The encoder lead of a servo motor turns through a right angle as it enters the cover. This part holds and seals it there. Datum: the cover's flat boss, 24 mm wide, and the line between two screws; x is the way the lead leaves.
- Screws: M2.5 x 8, 15 mm apart, heads 5 mm, into nuts that lie 1 to 3 mm below the boss.
- Gasket: rubber, 1.5 mm thick, 12 mm wide, between the screws; wants 20 to 25 % squeeze.
- Wire port in the boss: x from -4 to 6, 7.2 mm wide.
- Lead: 5.5 mm. It needs a 7 mm hole through a 4 mm wall for its rubber bush, whose bead is 7.9 mm across behind the wall.
- A 6.5 mm ferrule on the jacket, 2 to 4.5 mm behind that wall, is to be cast in resin and take any pull.
- Height over the boss: 15 mm at most.
- 95 °C, coolant; 30,000 a year.

It is a small open box that is filled with resin, so I mould it in glass-filled PBT, open side down, with one side core for the lead's hole and a small one at the back, which forms the gate's dimple: that is 0.15 mm deep, and would catch as the mould opens.

Two rails under the screws stand 1.15 mm below the foot and rest on the boss. They stop the gasket at 23 % squeeze, whatever the screw torque. Foot and rail are 5 mm together, so an 8 mm screw reaches 3 mm into the boss, right through its nut.

The room inside is 7.9 mm high under a 1 mm roof. It widens from 6.4 to 9 mm towards the lead's wall, to take the bush's bead and let resin flow round the ferrule. The hole's axis is 4.3 mm above the foot. The bead would reach 8.25 mm, so the roof presses its top in by 0.35 mm; the rubber gives, and the bead still snaps behind the wall at both sides and below. The outlet is 19.5 mm long, 21.2 mm wide at its two ears, and 10.05 mm high over the boss. The gate's scar at the back lies in a shallow dimple.

The model, in build123d:

```python
"""Signal outlet. z = 0 is its foot, 1.15 above the cover's boss; x = 0 is the line between its screws."""

import math
from build123d import *

FLANGE = 60
DRAFT = 1
OUTLET_DIMPLE = (1.4, 0.15)
OUTLET_HOLE = 2.9
OUTLET_RELIEF = 3.1
BUSH_L = 4
RAIL_L, RAIL_INSIDE = 14, 1.3  # an outlet stands on two rails beside its gasket, which begin so far inside its screws
SIGNAL_SCREWS = 15
SIGNAL_BACK = -7
SIGNAL_FRONT = 12.5
SIGNAL_W, SIGNAL_NOSE_W, SIGNAL_BODY_W, SIGNAL_SHOULDER, SIGNAL_EAR = 21.2, 9.4, 15, 8.5, 3.4
SIGNAL_H = 8.9
SIGNAL_FOOT = 3.85
SIGNAL_AXIS = 4.3
SIGNAL_GASKET_ROOM = 1.15
SIGNAL_ROOM_W, SIGNAL_ROOF, SIGNAL_BORE = 6.4, 1.1, 7
ON_FLOOR = (Align.CENTER, Align.CENTER, Align.MIN)
HANGING = (Align.CENTER, Align.CENTER, Align.MAX)


def level(z):
    return Plane.XY.offset(z)


def lean(depth, angle):
    return abs(depth) * math.tan(math.radians(angle))


def half_section(*points):
    """A profile of (radius, z) points, to revolve about z."""
    with BuildSketch(Plane.XZ) as profile:
        with BuildLine():
            Polyline(*points, close=True)
        make_face()
    return profile.sketch


def drafted(sketch, start, end, angle):
    """A sketch drawn from z = start to z = end, its sides leaning in by angle."""
    prisms = []
    for face in sketch.faces():
        with BuildPart() as prism:
            extrude(level(start) * face, end - start, dir=(0, 0, 1))
            draft([f for f in prism.faces() if abs(f.normal_at().Z) < 0.5], Plane((0, 0, start), z_dir=(0, 0, end - start)), angle)
        prisms.append(prism.part.solid())
    return Part(prisms)


def hollow(sketch, mouth, floor, radius, angle=DRAFT):
    """The drafted room in a cover, with a round corner at its floor."""
    with BuildPart() as room:
        add(drafted(sketch, mouth, floor, angle))
        fillet(room.edges().filter_by_position(Axis.Z, floor - 0.01, floor + 0.01), radius)
    return room.part


def dimple(across, deep):
    """Sinks a gate's scar below a face at z = 0."""
    with BuildPart() as dent:
        revolve(half_section((0, -deep), (across / 2 + deep, -deep), (across / 2 - deep, deep), (0, deep)))
    return dent.part


def mirrored_outline(points, radius):
    """An outline that is symmetric about x, from its half at +y, with round corners."""
    with BuildSketch() as outline:
        Polygon(*[(x, -y) for x, y in points], *points[::-1], align=None)
        fillet(outline.vertices(), radius)
    return outline.sketch


def signal_foot_outline():
    return mirrored_outline([(SIGNAL_BACK, SIGNAL_BODY_W / 2), (-SIGNAL_EAR, SIGNAL_W / 2), (SIGNAL_EAR, SIGNAL_W / 2), (SIGNAL_SHOULDER, SIGNAL_BODY_W / 2), (SIGNAL_FRONT, SIGNAL_NOSE_W / 2)], 1)


def bush_bore(front, axis, d, length=BUSH_L + 1):
    with BuildPart() as bore:
        with BuildSketch(Plane.YZ.offset(front)):
            with Locations((0, axis)):
                Circle(d / 2)
        extrude(amount=-length)
    return bore.part


def screw_reliefs(spacing, foot, top, rail_h):
    with BuildPart() as reliefs:
        with Locations((0, 0, foot)):
            with GridLocations(0, spacing, 1, 2):
                Cone(OUTLET_RELIEF - 0.2, OUTLET_RELIEF, top - foot, align=ON_FLOOR)
                Cylinder(OUTLET_HOLE / 2, foot + rail_h, align=HANGING)
    return reliefs.part


def rails(foot, spacing, rail_h):
    """The hard stops under an outlet's screws."""
    with BuildPart() as stops:
        with BuildSketch():
            add(foot)
            Rectangle(RAIL_L, FLANGE, mode=Mode.INTERSECT)
            Rectangle(RAIL_L, spacing - 2 * RAIL_INSIDE, mode=Mode.SUBTRACT)
        extrude(amount=-rail_h)
    return stops.part


def signal_room():
    back, front, narrow, wide = SIGNAL_BACK + SIGNAL_ROOF + 0.4, SIGNAL_FRONT - BUSH_L, SIGNAL_ROOM_W / 2, SIGNAL_BORE / 2 + 1
    return hollow(mirrored_outline([(back, narrow), (2.5, narrow), (4.5, wide), (front, wide)], 0.6), 0, SIGNAL_H - SIGNAL_ROOF + 0.1, 0.4)


with BuildPart() as outlet:
    add(drafted(mirrored_outline([(SIGNAL_BACK, SIGNAL_BODY_W / 2), (SIGNAL_SHOULDER, SIGNAL_BODY_W / 2), (SIGNAL_FRONT, SIGNAL_NOSE_W / 2)], 1), 0, SIGNAL_H, DRAFT))
    fillet(outlet.faces().sort_by(Axis.Z)[-1].edges(), 0.5)
    add(drafted(signal_foot_outline(), 0, SIGNAL_FOOT, DRAFT))
    add(rails(signal_foot_outline(), SIGNAL_SCREWS, SIGNAL_GASKET_ROOM))
    add(screw_reliefs(SIGNAL_SCREWS, SIGNAL_FOOT, SIGNAL_H, SIGNAL_GASKET_ROOM), mode=Mode.SUBTRACT)
    add(signal_room(), mode=Mode.SUBTRACT)
    add(bush_bore(SIGNAL_FRONT, SIGNAL_AXIS, SIGNAL_BORE), mode=Mode.SUBTRACT)
    with Locations(Plane.YZ.offset(SIGNAL_BACK + lean(SIGNAL_FOOT, DRAFT))):
        with Locations((0, SIGNAL_AXIS)):
            add(dimple(*OUTLET_DIMPLE), mode=Mode.SUBTRACT)

result = outlet.part
```
